- Presses a swivel pad on the loose bar of a sheet metal brake; turned by hand with a tommy bar.
- Datum: the centre of the screw's ball tip, measured upward.
- Pad: cup for a 9 mm ball, mouth 8 mm wide, top edge at 3.75 mm. It must tilt 5 degrees each way, and is fitted after the screw is in place.
- Boss: 22 mm long, thread Tr12 × 3 (stub form), bore 10.2 mm. The screw enters it from above. The boss's lower face is at 3.75 mm with the clamp open, 70 mm with the bar clamped and 89 mm with the jaws closed on each other.
- Tommy bar: 6 mm wire, slides across the screw above the boss.
- Load: 5.6 kN of thrust with 8.4 N·m of torque. It must not loosen by itself.
- Damp workshops; 4,000 a year.

The tip has to pass a 10.2 mm bore, so the ball is 9 mm and sits on a 7 mm neck. The neck is the smallest section: 5.6 kN on 38.5 mm² is 145 MPa. I use 42CrMo4, turned from 12 mm bar in one piece with its ball.

The neck leaves room for the pad to tilt 7 degrees, then widens in a cone between 6 and 11 mm. The thread ends at 114 mm. With the jaws closed the boss reaches 111 mm, so it never runs off the upper end of the thread.

With a 3 mm lead on a 12 mm screw, the lead angle is about 5 degrees, and friction holds it. The core is 9.7 mm.

A 6.2 mm cross hole at 124 mm takes the tommy bar, clear of the boss at every position. The head keeps the 12 mm bar diameter and ends at 133 mm. Zinc plating protects it.

CAD program (CadQuery, mm):

```python
"""Clamp screw."""

from math import radians, tan
import cadquery as cq

SCREW_D, LEAD, FLANK = 12, 3, 15
GROOVE_TIP = 1.3  # leaves 0.35 of backlash for weld pull and zinc
SCREW_ROOT = 9.7
SCREW_L, THREAD_END, CONE_FROM, CONE_TO = 133, 114, 6, 11
BALL_D, NECK_D = 9, 7
TOMMY_Z, TOMMY_HOLE = 124, 6.2
EDGE, LEAD_IN = 0.5, 1  # the groove's overrun past the screw's diameter; the chamfer on the head


def thread_groove(root_d, open_d):
    """One turn of the trapezoidal groove, starting on +x at z = 0."""
    tip, mouth = GROOVE_TIP / 2, GROOVE_TIP / 2 + abs(open_d - root_d) / 2 * tan(radians(FLANK))
    path = cq.Wire.makeHelix(LEAD, LEAD, root_d / 2)
    return (
        cq.Workplane("XZ")
        .polyline([(root_d / 2, -tip), (open_d / 2, -mouth), (open_d / 2, mouth), (root_d / 2, tip)])
        .close()
        .sweep(path, isFrenet=True)
    )


screw = (
    cq.Workplane("XZ")
    .polyline([
        (0, 0), (NECK_D / 2, 0), (NECK_D / 2, CONE_FROM), (SCREW_D / 2, CONE_TO),
        (SCREW_D / 2, SCREW_L - LEAD_IN), (SCREW_D / 2 - LEAD_IN, SCREW_L), (0, SCREW_L),
    ])
    .close()
    .revolve(360, (0, 0, 0), (0, 1, 0))
    .union(cq.Workplane("XY").sphere(BALL_D / 2))
)

groove = thread_groove(SCREW_ROOT, SCREW_D + EDGE)
for z in range(THREAD_END - LEAD, CONE_FROM - LEAD, -LEAD):
    screw = screw.cut(groove.translate((0, 0, z)))

tommy_hole = (
    cq.Workplane("YZ")
    .center(0, TOMMY_Z)
    .circle(TOMMY_HOLE / 2)
    .extrude(SCREW_D, both=True)
)

result = screw.cut(tommy_hole)
```
